The washing gear of a drone hangs under its nylon hull from one part. Datum: x forward and y left from the aircraft's centre, on the hull's flat underside. Nothing may stand up from the top face.

- Hull: M3 threads at (39, ±18) and (132, ±22).
- Lance brackets: M3 threads facing up at x 64 and 164, y ±11.
- Water valve: M3 threads facing up at (99, 28) and (115, 28); carries 14 N of hose.
- Cover: M3 screws from below at (22, ±15) and (150, ±33).
- Hose lanyard: M5 stud passes at (19, 0).
- Cable grommet: 12 mm at (52, −12).
- Jet push: 19 N backward, 21 mm below the hull; the lance's weight adds about 1 N m.
- Room: x 0 to 180, y ±50; the legs pass at x 7 to 31 and leave only y ±28 there.
- Wet; 60 a year, as light as is sensible.

All interfaces lie in one plane, so a flat blank does the job: 6061 aluminium cut by laser, with the small holes drilled in a jig.

The screws that hold brackets and valve come from above, where the hull leaves no room for most of the heads. They are countersunk, and that sets the thickness. A 6.8 mm countersink down to a 3.4 mm hole is 1.7 mm deep; in 3 mm plate it leaves 1.3 mm under the head. The same 3 mm gives the cover's M3 screws six turns of thread, so no nuts are needed.

The outline widens from 50 mm behind to 90 mm in front, round the valve and the outer cover screws, with 10 mm corners. Three windows between the screw points take out about 3,000 mm², or 25 g. The loads are small, and the metal left between the windows ties every bracket to a hull screw.

CAD program (OpenSCAD, mm):

```openscad
// Belly plate. Z = 0 is its underside; the top face, at z = 3, lies against the hull.

$fn = 96;
eps = 0.01;

CLEAR_3 = 3.4;
CLEAR_5 = 5.5;
COUNTERSINK = 6.8;
KEEL_X = 19;
WAY_D = 12;
BELLY = [[6, 25], [32, 27], [80, 43], [174, 45]];
PLATE_T = 3;
BELLY_R = 10;
PLATE_SCREWS = [for (p = [[39, 18], [132, 22]], s = [-1, 1]) [p.x, s * p.y]];
PLATE_WINDOWS = [[98, -10, 46, 46], [142, 0, 26, 28], [34, 0, 16, 16]];
WINDOW_R = 5;
BELLY_SCREWS = [for (p = [[22, 15], [150, 33]], s = [-1, 1]) [p.x, s * p.y]];
BELLY_SCREW_D = 3;
GROMMET = [52, -12];
HANGERS_X = [64, 164];
HANGER_SCREW_Y = 11;
VALVE_X = 107;
VALVE_Y = 28;
VALVE_SCREW_X = 8;
SIDES = [1, -1];

HANGER_SCREWS = [for (x = HANGERS_X, side = SIDES) [x, side * HANGER_SCREW_Y]];
VALVE_SCREWS = [for (side = SIDES) [VALVE_X + side * VALVE_SCREW_X, VALVE_Y]];

module holes(d, points) {
    for (p = points)
        translate([p.x, p.y, -eps])
            cylinder(d = d, h = PLATE_T + 2 * eps);
}

module window(size, at) {
    translate([at.x, at.y, -eps])
        linear_extrude(PLATE_T + 2 * eps)
            offset(r = WINDOW_R)
                square([size.x - 2 * WINDOW_R, size.y - 2 * WINDOW_R], center = true);
}

module countersunk_holes(points) {
    depth = (COUNTERSINK - CLEAR_3) / 2; // 90 degree head
    holes(CLEAR_3, points);
    for (p = points)
        translate([p.x, p.y, PLATE_T - depth])
            cylinder(r1 = CLEAR_3 / 2, r2 = COUNTERSINK / 2 + eps, h = depth + eps);
}

// Both the outer corners and the inner ones at the waist are rounded.
module belly_outline() {
    offset(r = BELLY_R)
        offset(r = -2 * BELLY_R)
            offset(delta = BELLY_R)
                polygon(concat(
                    [for (p = BELLY) [p.x, -p.y]],
                    [for (i = [len(BELLY) - 1 : -1 : 0]) BELLY[i]]
                ));
}

difference() {
    linear_extrude(PLATE_T)
        belly_outline();
    for (w = PLATE_WINDOWS)
        window([w[2], w[3]], [w[0], w[1]]);
    holes(CLEAR_3, PLATE_SCREWS);
    holes(BELLY_SCREW_D, BELLY_SCREWS);
    holes(CLEAR_5, [[KEEL_X, 0]]);
    holes(WAY_D, [GROMMET]);
    countersunk_holes(concat(HANGER_SCREWS, VALVE_SCREWS));
}
```
